A cylinder's rod eye sits on a pin between two steel lugs. One of these parts goes on each side of the eye to keep it in the middle.
- Pin: 19.95 mm in diameter.
- Eye: 25 mm wide, with a flat boss 26 mm in diameter on each face.
- Lugs: inner faces 44 mm apart. They are welded, so that distance varies by a few tenths.
- The eye swings slowly on the pin and must not be squeezed. Side forces are slight.
- It has to slip on by hand, in a dusty hall.
- Yearly need: 160.

The space on each side of the eye is (44 - 25) / 2 = 9.5 mm. The ring is 9 mm long, so 1 mm of play remains in all. That covers the scatter of the welded lugs and leaves the eye free to swing.

The bore is 20.2 mm, 0.25 mm over the pin, for fitting by hand. The outside is 26 mm, the same as the eye's boss, so the two faces meet fully and nothing stands proud.

With so little load, ease of cutting picks the material. It is turned from free-cutting 11SMnPb30 bar, drilled, chamfered 0.5 mm on both outer edges, parted off and zinc plated.

The model, in FreeCAD:

```python
"""Eye spacer."""

import FreeCAD as App
import Part
from FreeCAD import Vector

LEAD_IN = 0.5
LUG_Z = 22
EYE_W = 25
PIN_D = 20
PIN_HEAD = (26, 5)
SPACER_L = LUG_Z - EYE_W / 2 - 0.5
SLIP = 0.2


def turned(points):
    """A round piece from its half section (radius, z)."""
    corners = [Vector(r, 0, z) for r, z in points]
    face = Part.Face(Part.makePolygon(corners + corners[:1]))
    return face.revolve(Vector(0, 0, 0), Vector(0, 0, 1), 360)


bore_r = (PIN_D + SLIP) / 2
outer_r = PIN_HEAD[0] / 2

# the outer corners have a lead-in
result = turned([
    (bore_r, 0),
    (outer_r - LEAD_IN, 0),
    (outer_r, LEAD_IN),
    (outer_r, SPACER_L - LEAD_IN),
    (outer_r - LEAD_IN, SPACER_L),
    (bore_r, SPACER_L),
])
Part.show(result)
```
